A floor scrubber's squeegee hangs on two parallel lift arms. This part, one on each side of the arms, carries their fixed pins under the chassis.

- Datum: the corner where the floor plate's flat underside meets the rear face of a 30 mm square cross tube, which is welded beneath the plate.
- Two 10 mm pins cross the machine 22 mm ahead of the datum, 105 and 145 mm below the plate. They must line up through both cheeks.
- The arms need 140 mm between the cheeks' inner faces.
- The scrub deck ends 53 mm ahead of the datum. The next cross tube starts 100 mm behind it.
- Blade drag puts up to 190 N lengthwise on this cheek's lower pin and 140 N the other way on its upper pin. The lift adds 215 N upward.
- Splashed daily with detergent.
- 600 a year.

The pins hang well below the plate, so the cheek is a bracket loaded in its own plane. A flat plate does this without a bend. I laser cut it from 4 mm S235, which welds to the chassis and is powder coated with it.

The top is notched round the cross tube. The cheek bears under the tube's full width and runs back 78 mm along the floor plate, so the welds have a long base against the drag. Below, it narrows to 34 mm at the lower pin, with 14 mm corner radii, and its front edge stays 15 mm clear of the deck.

At the upper pin the lower one gives 190 × 40 = 7.6 N m. On a section about 40 mm wide, less the hole, that is 7 MPa, or about 9 MPa with the lift's pull. Strength is ample.

The 10.2 mm holes are drilled in line after welding. Holes cut beforehand would carry the weld's distortion into the pins.

CAD program (CadQuery, mm):

```python
"""Tail cheek. The sketch's first axis runs to the machine's rear, its second up; the brief's datum lies at (149, 273)."""

import cadquery as cq

FLOOR_Z = 273
TUBE = 30
RAIL_ENDS = (-300, 290)
AXLE_Y = 199
POST_L = 100
CROSS_Y = (RAIL_ENDS[0] + TUBE / 2, 25, AXLE_Y - (POST_L + TUBE) / 2, AXLE_Y + (POST_L + TUBE) / 2)
ARM = 140
ARM_GAP = 40
CHEEK_T = 4
PIN_D = 10
PIN_HOLE = 0.2
TOWER_PIN = 55
BEAM_TOP = 66
YOKE_T = 5
THRUST_T = 2
SWING_Y = 267
SQUEEGEE_PIVOT = (SWING_Y - ARM, BEAM_TOP + YOKE_T + THRUST_T + TOWER_PIN)


def pin_holes(pivot):
    return [pivot, (pivot[0], pivot[1] + ARM_GAP)]


(y, z), notch = SQUEEGEE_PIVOT, (CROSS_Y[2] - TUBE / 2, CROSS_Y[2] + TUBE / 2 + 0.2)
shape = [(y - 16, z - 16), (y + 16, z - 16), (y + 30, z + 85), (y + 100, FLOOR_Z - 20), (y + 100, FLOOR_Z), (notch[1], FLOOR_Z), (notch[1], FLOOR_Z - TUBE), (y - 16, FLOOR_Z - TUBE)]

pins = cq.Workplane("XY").pushPoints(pin_holes(SQUEEGEE_PIVOT)).circle((PIN_D + PIN_HOLE) / 2).extrude(CHEEK_T)

result = (
    cq.Workplane("XY")
    .polyline(shape)
    .close()
    .extrude(CHEEK_T)
    .edges("|Z")
    .edges("<Y")
    .fillet(14)
    .edges(cq.selectors.NearestToPointSelector((y + 30, z + 85, CHEEK_T / 2)))
    .fillet(30)
    .cut(pins)
)
```
